The side panels of a rail car come off for service. Each hangs on two of these posts, one at either end of the bay. Heights are from the track, y from the car's middle.

- Below: the top of a box beam at height 220. Above: the underside of a deck ledge at 432.
- Beside it: a steel bulkhead whose face is at y = 473.
- The panel is 5 thick. Its inner face lies 855 from the car's centre line, and the post must support it there.
- Panel holes are 11 mm, at y = 448 and heights 250 and 345, for M10 x 25 bolts put in from outside.
- Panel and cable duct together weigh about 25 kg.
- Dust and heat; the bolts are undone often.
- 160 posts a year.

The bolts are undone often and only the outside can be reached, so the thread has to sit in the post. A sawn length of 50 x 30 mm S355 flat bar gives it enough depth without loose nuts.

The bar is 212 mm long and fills the height between beam and ledge. Its 50 mm width runs from the bulkhead to y = 423, which puts the panel's holes on its middle line and one long side against the bulkhead for welding. Two M10 holes go right through the 30 mm. A 25 mm bolt through the 5 mm panel engages 20 mm, twice its diameter, and dirt can be pushed out at the back.

The 25 kg load is small for four M10 bolts. Thread life decides the section, not strength. Sawing, two drillings and tapping are all the work it needs.

The model, in CadQuery:

```python
"""Panel post. Heights are from the track, as in the brief; y = 0 is the post's middle, 448 from the car's middle,
and x = 0 is the panel's inner face, 855 from the car's centre line, with +x pointing out of the car."""

import cadquery as cq

BEAM_H = 200
AXLE_Z = 120
FRAME_Z = AXLE_Z + BEAM_H / 2
LEDGE_H = 20
LEDGE_Z = 452
POST_W, POST_L = 30, 50
PANEL_BOLT_ZS = (250, 345)

post = (
    cq.Workplane("XY", origin=(-POST_W, 0, FRAME_Z))
    .box(POST_W, POST_L, LEDGE_Z - LEDGE_H - FRAME_Z, centered=(False, True, False))
    .faces(">X")
    .workplane(origin=(0, 0, 0))
    .pushPoints([(0, z) for z in PANEL_BOLT_ZS])
    .hole(10)
)

result = post
```
